- Left wall of a 25-wafer cassette (200 mm wafers); 300 a year, up to 1.16 kg each.
- Datum: x inward from outer face, y back from mouth, z up from base. Wall 216 deep, 203.2 high (mm).
- Slots: first z 25.4, pitch 6.35; floors x 6.5, 1.7 wide; flanks 8°. Wafers shift 3 mm sideways and keep 5 mm overlap.
- Four 6.35 mm rods end at x 5.5, tapped M3: z 198.2 at y 12.7, 101.6, 203.3; z 5 at y 101.6.
- Two docking pins along y: x 5.7, z 9.5 and 193.7; press shanks 3.52 × 7.
- PTFE stop centred y 145, z 101.6: foot 10 × 146, x 5.5–12.3; nose 8 × 163 beyond. It outgrows the wall by 3.5 %. Its rail takes M3 screws at z 38.1, 101.6, 165.1.
- Loads: 15 N outward from stop, 29 N per rod.
- 20–250 °C, vacuum: no trapped air.

Aluminium 6061-T6 keeps the wall near 1.15 kg. It softens in long bakes, but these loads are small. It is milled from plate and hard anodised. The slots run straight through, so a saw can cut every flank.

Ribs 10.3 mm deep make the wall 16.8 mm thick and leave a shifted wafer 6.3 mm of overlap beyond the bevelled tips. At the mouth they slope back 15° and narrow to points that steer wafers in. A 1.6 mm outer recess saves about 150 g and leaves 4.9 mm behind the slots.

Plain bands 9.5 mm thick take the rods in seats 4 mm deep, with countersinks on the outside. The pin seats are reamed to 3.5 mm for a press fit, with about 2 mm of wall, and a 1.5 mm cross hole vents each.

The stop's groove is 10.5 × 158 mm: the foot widens 0.35 mm and each end moves 2.6 mm. Notches 8.5 mm wide clear the nose's ends. Two countersunk holes at the lower corners stay unused.

The model, in FreeCAD:

```python
"""Pin plate. Here y = 0 is mid-depth and z = 0 mid-height: add 108 to y and 101.6 to z for the brief's datum."""

from math import acos, asin, cos, radians, sin, tan
import FreeCAD as App
import Part
from FreeCAD import Vector

SLOTS, PITCH, FIRST_SLOT = 25, 6.35, 25.4
SLOT_SPAN = (SLOTS - 1) * PITCH
SLOT_ZS = [i * PITCH - SLOT_SPAN / 2 for i in range(SLOTS)]
FLOOR_GAP, FLOOR_W, FLANK = 203, 1.7, 8
LEAD_IN, LEAD_IN_L, LEAD_IN_R = 15, 172, 3
BEVEL, TIP_LAND, ENTRY_X, ENTRY_SLOPE = 30, 0.9, 5, 33
WIDTH, DEPTH, HEIGHT = 216, 216, 2 * FIRST_SLOT + SLOT_SPAN
FRONT, REAR = -DEPTH / 2, DEPTH / 2
PLATE_T = 16.8
BAND_T = 9.5
FLOOR_T = (WIDTH - FLOOR_GAP) / 2
SLOT_DEPTH = PLATE_T - FLOOR_T
RIBBED_H, RIBBED_R = 162, 2
RECESS_H, RECESS_DEPTH, RECESS_R = 161, 1.6, 5
RECESS_COVE = (RECESS_R**2 - (RECESS_R - RECESS_DEPTH) ** 2) ** 0.5
CLEARANCE = 3.4
SINK_D = 7.2
DRILL_POINT = 140
SEAT_D, SEAT_DEPTH = 6.45, 4
ROD_INSET, ROD_FROM_EDGE, H_BAR_FROM_FRONT = 12.7, 5, 101.6
H_BAR_Y = FRONT + H_BAR_FROM_FRONT
ROD_YS = (FRONT + ROD_INSET, H_BAR_Y, REAR - ROD_INSET)
ROD_Z = HEIGHT / 2 - ROD_FROM_EDGE
ROD_HOLES = [(y, z) for z in (ROD_Z, -ROD_Z) for y in ROD_YS]
ROD_PLACES = [(y, z) for y, z in ROD_HOLES if z > 0 or y == H_BAR_Y]
STOP_Y, STOP_SCREW_STEP = 37, 10 * PITCH
STOP_ZS = (-STOP_SCREW_STEP, 0, STOP_SCREW_STEP)
STOP_W = 8
STOP_PROUD = 0.5
STOP_END_T = 5
FOOT_W = 10
STOP_PLAY = 0.5
GROOVE_T, GROOVE_W, GROOVE_L, GROOVE_R = 5.5, FOOT_W + STOP_PLAY, 158, 3.2
STOP_T = PLATE_T + STOP_PROUD - GROOVE_T
FOOT_T = STOP_T - STOP_END_T
NOTCH_W, NOTCH_T = STOP_W + STOP_PLAY, GROOVE_T + FOOT_T - STOP_PLAY
PIN_X, PIN_FROM_EDGE = 5.7, 9.5
PIN_ZS = (HEIGHT / 2 - PIN_FROM_EDGE, PIN_FROM_EDGE - HEIGHT / 2)
PIN_SEAT_D, PIN_SEAT = 3.5, 7.5
PIN_DRILL, PIN_DRILLED, PIN_VENT = 3.3, 8.5, 1.5
PIN_PLACES = [Vector(PIN_X, FRONT, z) for z in PIN_ZS]

X_DIR, Y_DIR, Z_DIR = Vector(1, 0, 0), Vector(0, 1, 0), Vector(0, 0, 1)


def drilled_hole(d, depth):
    """A blind hole with the drill's point, from y = 0 toward +y."""
    point = d / 2 / tan(radians(DRILL_POINT / 2))
    hole = Part.makeCylinder(d / 2, depth, Vector(0, 0, 0), Y_DIR)
    return hole.fuse(Part.makeCone(d / 2, 0, point, Vector(0, depth, 0), Y_DIR))


def plate_section():
    """Face across the plate at its front, with the wafer slots."""
    def at(x, z):
        return Vector(x, FRONT, z)

    def line(*points):
        return Part.makePolygon([at(x, z) for x, z in points]).Edges

    def arc(a, b, c):
        return [Part.Arc(at(*a), at(*b), at(*c)).toShape()]

    # Wafer slots, and the bevels of the rib tips
    flare = SLOT_DEPTH * tan(radians(FLANK))
    mouth = (PITCH - TIP_LAND) / 2
    bevel_t = (mouth - FLOOR_W / 2 - flare) / (tan(radians(BEVEL)) - tan(radians(FLANK)))
    bevel_half = mouth - bevel_t * tan(radians(BEVEL))
    slot = [(PLATE_T, -mouth), (PLATE_T - bevel_t, -bevel_half), (FLOOR_T, -FLOOR_W / 2),
            (FLOOR_T, FLOOR_W / 2), (PLATE_T - bevel_t, bevel_half), (PLATE_T, mouth)]
    rib_z = RIBBED_H / 2
    fillet_x, fillet_z = BAND_T + RIBBED_R, rib_z + RIBBED_R
    ribs = [(fillet_x, -rib_z), (PLATE_T, -rib_z)]
    ribs += [(x, z + dz) for z in SLOT_ZS for x, dz in slot]
    ribs += [(PLATE_T, rib_z), (fillet_x, rib_z)]
    fillet_mid = RIBBED_R * cos(radians(45))
    mid_x, mid_z = fillet_x - fillet_mid, fillet_z - fillet_mid

    # Recess in the outer face, with a cove at each band
    recess_z = RECESS_H / 2
    cove_x, cove_z = RECESS_DEPTH - RECESS_R, recess_z - RECESS_COVE
    half_turn = acos((RECESS_R - RECESS_DEPTH) / RECESS_R) / 2
    cove_mid_x = cove_x + RECESS_R * cos(half_turn)
    cove_mid_z = cove_z + RECESS_R * sin(half_turn)

    edges = line((0, -recess_z), (0, -HEIGHT / 2), (BAND_T, -HEIGHT / 2), (BAND_T, -fillet_z))
    edges += arc((BAND_T, -fillet_z), (mid_x, -mid_z), (fillet_x, -rib_z))
    edges += line(*ribs)
    edges += arc((fillet_x, rib_z), (mid_x, mid_z), (BAND_T, fillet_z))
    edges += line((BAND_T, fillet_z), (BAND_T, HEIGHT / 2), (0, HEIGHT / 2), (0, recess_z))
    edges += arc((0, recess_z), (cove_mid_x, cove_mid_z), (RECESS_DEPTH, cove_z))
    edges += line((RECESS_DEPTH, cove_z), (RECESS_DEPTH, -cove_z))
    edges += arc((RECESS_DEPTH, -cove_z), (cove_mid_x, -cove_mid_z), (0, -recess_z))
    return Part.Face(Part.Wire(edges))


def side_plate(up):
    """Outer face on x = 0, ribs toward +x. The three top rods sit toward +z if up is 1, toward -z if it is -1."""
    plate = plate_section().extrude(Vector(0, DEPTH, 0))

    # Lead-in across the rib ends at the mouth
    lead_in = Part.makeBox(PLATE_T, 2 * LEAD_IN_R, LEAD_IN_L, Vector(0, -2 * LEAD_IN_R, -LEAD_IN_L / 2))
    lead_in = lead_in.makeFillet(LEAD_IN_R, [e for e in lead_in.Edges
                                             if abs(e.CenterOfMass.y) < 0.01 and abs(e.CenterOfMass.z) > 1])
    lead_in.Placement = App.Placement(Vector(FLOOR_T, FRONT, 0), App.Rotation(Z_DIR, LEAD_IN))
    plate = plate.cut(lead_in)

    # Entry vees, which the slope opens a little wider than the bevel
    half_angle = asin(sin(radians(BEVEL)) / cos(radians(ENTRY_SLOPE)))
    half = PITCH * tan(half_angle)
    for z in SLOT_ZS:
        root = Vector(0, 0, z)
        outline = Part.makePolygon([root, Vector(0, -PITCH, z + half), Vector(0, -PITCH, z - half), root])
        entry = Part.Face(outline).extrude(Vector(2 * PLATE_T, 0, 0))
        entry.Placement = App.Placement(Vector(ENTRY_X, FRONT, 0), App.Rotation(Z_DIR, ENTRY_SLOPE))
        plate = plate.cut(entry)

    # Groove for the stop's foot, and notches for its ends
    groove = Part.makeBox(PLATE_T, GROOVE_W, GROOVE_L, Vector(GROOVE_T, STOP_Y - GROOVE_W / 2, -GROOVE_L / 2))
    groove = groove.makeFillet(GROOVE_R, [e for e in groove.Edges
                                          if abs(e.CenterOfMass.x - GROOVE_T - PLATE_T / 2) < 0.01])
    plate = plate.cut(groove)
    plate = plate.cut(Part.makeBox(PLATE_T, NOTCH_W, HEIGHT, Vector(NOTCH_T, STOP_Y - NOTCH_W / 2, -HEIGHT / 2)))

    # Seats for the rod ends
    for y, z in ROD_PLACES:
        plate = plate.cut(Part.makeCylinder(SEAT_D / 2, SEAT_DEPTH, Vector(BAND_T, y, up * z), -X_DIR))

    # Countersunk holes for the rod screws and the stop screws
    screws = [Vector(0, y, z) for y, z in ROD_HOLES] + [Vector(RECESS_DEPTH, STOP_Y, z) for z in STOP_ZS]
    for place in screws:
        plate = plate.cut(Part.makeCylinder(CLEARANCE / 2, BAND_T, place, X_DIR))
        plate = plate.cut(Part.makeCone(SINK_D / 2, 0, SINK_D / 2, place, X_DIR))
    return plate


plate = side_plate(1)
for place in PIN_PLACES:
    plate = plate.cut(drilled_hole(PIN_DRILL, PIN_DRILLED).translated(place))
    plate = plate.cut(Part.makeCylinder(PIN_SEAT_D / 2, PIN_SEAT, place, Y_DIR))
# Vents from the room behind each pin to the inner face
for z in PIN_ZS:
    plate = plate.cut(Part.makeCylinder(PIN_VENT / 2, BAND_T - PIN_X, Vector(BAND_T, FRONT + PIN_SEAT, z), -X_DIR))

result = plate.removeSplitter()
Part.show(result)
```
